The rear end of a servo motor needs a lid over its position sensor. It is opened when a returned motor is refurbished. Datum: the joint face on the shaft axis, distances rearward in mm; x right, y up, seen from the shaft end.

- The neighbour's spigot is 74.95 across and 4 long, with a 1.5 O-ring in a groove of 72.6 root diameter.
- Four M4 tapped holes, threaded 8 deep, at (±24, 34) and (±20.5, -36).
- The joint's outline is a circle of radius 39 with four ribs out to 40. Half widths: top 28.5, bottom 25.2, sides 19.3.
- Sensor parts and their leads reach 10.1 back within radius 29. Power leads reach 2 back out to radius 33.3.
- The O-ring holds the lid firmly, so hand tools must get a grip at the joint.
- Water jets, up to 100 °C. 30,000 a year.

The lid has to follow a ribbed outline and keep water out, so it is die-cast in A380, with its joint face, bore and screw holes machined.

The bore is 75 and 4.5 deep, half a millimetre more than the spigot, so the faces meet first. It squeezes the O-ring to 1.2 mm, a fifth of its cord. A ramp 0.5 x 1.2 at the mouth leads the ring in.

The rim is 10 deep, and the M4 screws pass it in 4.5 holes. Only the middle needs more depth, so a round boss, 68 across at its foot, rises another 5.5. With a 3 mm wall the hollow is 12.5 deep, 2.4 more than the sensor parts need. Outer walls have 1 degree of draft.

Two notches in the joint face, 6 wide and 1.5 high, take a screwdriver. They are 2.5 deep and stay outside the O-ring.

The model, in FreeCAD:

```python
"""Encoder cover. Its joint face is on z = 0, and -Z points to the rear."""

import FreeCAD as App
import Part
from FreeCAD import Vector
import math

FRAME = 80
HALF = FRAME / 2
DRAFT = 1.5  # degrees: lean of the ribs' flanks, and half that of the notches' sides
EDGE_R = 1.2  # cast edges
ROOT_R = 1.5
RAMP, RAMP_L = 0.5, 1.2  # mouth of a bore that takes an O-ring: 0.2 wider a side than the ring's crest
RIB_FLAT, RIB_HALF, RIB_EDGE = 21.3, 25.2, 38  # the bottom rib: half its flat, half its width, height of its edges
REAR_BARREL_R = 39
WIDE_HALF = 28.5  # half the top rib's width
NARROW_FLAT, NARROW_HALF, NARROW_EDGE = 15.5, 19.3, 38.5  # the side ribs, likewise
COVER_L, COVER_DRAFT, COVER_EDGE_R = 10, 1, 0.6
COVER_BOSS_D, COVER_BOSS_STEP, COVER_TOP_D, COVER_BOSS_H = 68, 1, 62, 5.5
COVER_SCREW_UPPER = (24, 34)
COVER_SCREW_LOWER = (20.5, -36)
COVER_BORE, COVER_BORE_L, COVER_WALL = 75, 4.5, 3
PRY_W, PRY_H, PRY_DEPTH, PRY_AT = 6, 1.5, 2.5, 12  # notches for a screwdriver, underneath and on the right (+x)
M4_CLEAR = 4.5
RIB = (RIB_FLAT, RIB_HALF, RIB_EDGE)
NARROW_RIB = (NARROW_FLAT, NARROW_HALF, NARROW_EDGE)
WIDE_RIB = (RIB_FLAT, WIDE_HALF, HALF - (HALF - RIB_EDGE) * (WIDE_HALF - RIB_FLAT) / (RIB_HALF - RIB_FLAT))  # on the same bevel
COVER_SCREWS = [(side * x, y) for x, y in (COVER_SCREW_UPPER, COVER_SCREW_LOWER) for side in (1, -1)]


def closed_wire(corners):
    """Corners joined by lines; each is a single point, or the three points of an arc."""
    edges = []
    for i, corner in enumerate(corners):
        last = corners[i - 1][-1]
        if last.distanceToPoint(corner[0]) > 1e-6:
            edges.append(Part.LineSegment(last, corner[0]).toShape())
        if len(corner) == 3:
            edges.append(Part.Arc(*corner).toShape())
    return Part.Wire(edges)


def rounded(points, rounds=()):
    """A polygon; rounds: (index of a corner, its radius)."""
    radii = dict(rounds)
    corners = []
    for i, p in enumerate(points):
        if i not in radii:
            corners.append((p,))
            continue
        r = radii[i]
        back = (points[i - 1] - p).normalize()
        ahead = (points[(i + 1) % len(points)] - p).normalize()
        half = back.getAngle(ahead) / 2
        reach = r / math.tan(half)
        middle = p + (back + ahead).normalize() * (r / math.sin(half) - r)
        corners.append((p + back * reach, middle, p + ahead * reach))
    return closed_wire(corners)


def turned(points, rounds=()):
    """A (radius, z) outline revolved about Z; rounds: (index of a corner, its radius)."""
    outline = rounded([Vector(x, 0, z) for x, z in points], rounds)
    return Part.Face(outline).revolve(Vector(0, 0, 0), Vector(0, 0, 1), 360)


def heading(angle):
    """Unit vector in XY at an angle in degrees."""
    return Vector(math.cos(math.radians(angle)), math.sin(math.radians(angle)), 0)


def rib_arcs(barrel_r, rib, turn):
    """One rib on +Y, with bevelled edges and drafted flanks, then turned about Z.

    Each arc is (centre, radius, first angle, last angle); hollow arcs have a negative radius.
    """
    flat, half, edge = rib
    bevel = math.degrees(math.atan2(half - flat, HALF - edge))

    # root fillet, tangent to the flank and to the barrel
    across = heading(DRAFT).dot(Vector(half, edge, 0)) + ROOT_R
    along = math.sqrt((barrel_r + ROOT_R) ** 2 - across ** 2)
    root = heading(DRAFT) * across + heading(DRAFT + 90) * along
    right = [(root, -ROOT_R, math.degrees(math.atan2(root.y, root.x)), DRAFT)]

    for x, y, first, last in ((half, edge, DRAFT, bevel), (flat, HALF, bevel, 90)):
        inward = EDGE_R / math.cos(math.radians(last - first) / 2)
        right.append((Vector(x, y, 0) - heading((first + last) / 2) * inward, EDGE_R, first, last))

    left = [(Vector(-c.x, c.y, 0), r, 180 - last, 180 - first) for c, r, first, last in reversed(right)]
    rotation = App.Rotation(Vector(0, 0, 1), turn)
    return [(rotation.multVec(c), r, first + turn, last + turn) for c, r, first, last in right + left]


def body_section(barrel_r, top, side, inset=0, z=0):
    """The round barrel with its four ribs."""
    ribs = [rib_arcs(barrel_r, rib, turn) for rib, turn in ((side, -90), (top, 0), (side, 90), (RIB, 180))]
    arcs = []
    for i, rib in enumerate(ribs):
        arcs += rib
        first = rib[-1][3]
        last = ribs[(i + 1) % 4][0][2]
        if last < first:
            last += 360
        arcs.append((Vector(0, 0, 0), barrel_r, first, last))
    corners = []
    for centre, radius, first, last in arcs:
        base = centre + Vector(0, 0, z)
        corners.append(tuple(base + heading(a) * (radius - inset) for a in (first, (first + last) / 2, last)))
    return closed_wire(corners)


def cover_skin():
    boss, step, top = COVER_BOSS_D / 2, -COVER_L - COVER_BOSS_STEP, -COVER_L - COVER_BOSS_H
    inset = COVER_L * math.tan(math.radians(COVER_DRAFT))
    skin = Part.makeLoft([
        body_section(REAR_BARREL_R, WIDE_RIB, NARROW_RIB),
        body_section(REAR_BARREL_R, WIDE_RIB, NARROW_RIB, inset, -COVER_L),
    ], True, True)
    rear_edges = [e for e in skin.Edges if e.CenterOfMass.z < -COVER_L + 0.01]
    skin = skin.makeFillet(COVER_EDGE_R, rear_edges)
    raised = turned([(0, 1 - COVER_L), (boss + 0.1, 1 - COVER_L), (boss, step), (COVER_TOP_D / 2, top), (0, top)], [(3, EDGE_R)])
    return skin.fuse(raised).removeSplitter()


def cover_room():
    """The cover's cast hollow."""
    floor = COVER_WALL - COVER_L - COVER_BOSS_H
    rim = COVER_BORE / 2 - 0.5
    return turned([(0, 0), (rim, 0), (rim - 0.4, COVER_WALL - COVER_L), (COVER_BOSS_D / 2 - COVER_WALL, -COVER_L + 1.5), (COVER_TOP_D / 2 - 1.5, floor), (0, floor)], [(2, 1), (3, 1), (4, ROOT_R)])


def pry_notches():
    """In the cover's joint face."""
    wires = []
    for z in (0, -PRY_H):
        inset = -z * math.tan(math.radians(2 * DRAFT))
        x, y = PRY_W / 2 - inset, PRY_DEPTH - inset
        points = [Vector(-x, -y, z), Vector(x, -y, z), Vector(x, y, z), Vector(-x, y, z)]
        wires.append(rounded(points, [(i, 1 - inset) for i in range(4)]))
    notch = Part.makeLoft(wires, True, True)
    return [
        notch.translated(Vector(-PRY_AT, -HALF, 0)),
        notch.rotated(Vector(0, 0, 0), Vector(0, 0, 1), 90).translated(Vector(HALF, PRY_AT, 0)),
    ]


def make_cover():
    bore = COVER_BORE / 2
    cover = cover_skin()
    cover = cover.cut(cover_room())
    for notch in pry_notches():
        cover = cover.cut(notch)
    cover = cover.cut(turned([(0, 0), (bore + RAMP, 0), (bore, -RAMP_L), (bore, -COVER_BORE_L), (0, -COVER_BORE_L)]))
    for x, y in COVER_SCREWS:
        cover = cover.cut(Part.makeCylinder(M4_CLEAR / 2, COVER_L, Vector(x, y, -COVER_L)))
    return cover.removeSplitter()


result = make_cover()
Part.show(result)
```
